Beside the nose opening of an underwater vehicle we want a small mounting point for a lamp or sensor, one on each side.

- It shares an existing M4 button-head screw, 7.6 mm across the head, which holds a vertical strap of stainless steel 304.
- Take that screw as the datum. The strap reaches 7 mm above it, and a second screw lies 22 mm below it and must stay accessible.
- The new point is an M3 clearance hole with a vertical axis, 8 to 14 mm out from the strap's face.
- It carries 10 N downward.
- It stays wet with pool water for hours and is knocked now and then.
- Two are needed a year.

An L-shaped piece puts one leg under the existing screw and the other level, so stock angle needs only a saw and a drill. I choose stainless steel 304, the strap's own metal, so neither eats the other in the water.

The angle has 15.875 mm legs, 1.6 mm thick, and is cut 16 mm wide. The 4.5 mm hole lies 6.5 mm from the outer corner. That leaves 6.5 − 1.6 − 3.8 = 1.1 mm between the screw head and the level leg.

The 3.4 mm hole is 11 mm out. With 10 N there, the bend sees 10 × 9.4 = 94 N mm on a section of 16 × 1.6² / 6 = 6.8 mm³, or 14 MPa. The level leg stays well above the second screw.

The model, in CadQuery:

```python
"""Strap angle. A mounting point beside the nose opening. Its leg along y lies under the head of the strap's upper screw.
The origin is the outer corner, at mid-width, on the strap's face and 6.5 mm below that screw's axis; x points out from the strap, y up."""

import cadquery as cq

CLEAR = {2.5: 2.7, 3: 3.4, 4: 4.5, 5: 5.5, 6: 6.6, 10: 10.2}
ANGLE_LEG, ANGLE_T, ANGLE_W, ANGLE_BOLT, ANGLE_HOLE = 15.875, 1.6, 16, 6.5, 11  # stock angle of the strap's own metal

angle = (
    cq.Workplane("XY")
    .polyline(
        [
            (0, 0),
            (ANGLE_LEG, 0),
            (ANGLE_LEG, ANGLE_T),
            (ANGLE_T, ANGLE_T),
            (ANGLE_T, ANGLE_LEG),
            (0, ANGLE_LEG),
        ]
    )
    .close()
    .extrude(ANGLE_W / 2, both=True)
)
upright_hole = cq.Workplane("YZ").center(ANGLE_BOLT, 0).circle(CLEAR[4] / 2).extrude(ANGLE_T)
foot_hole = cq.Workplane("XZ").center(ANGLE_HOLE, 0).circle(CLEAR[3] / 2).extrude(-ANGLE_T)

result = angle.cut(upright_hole).cut(foot_hole)
```
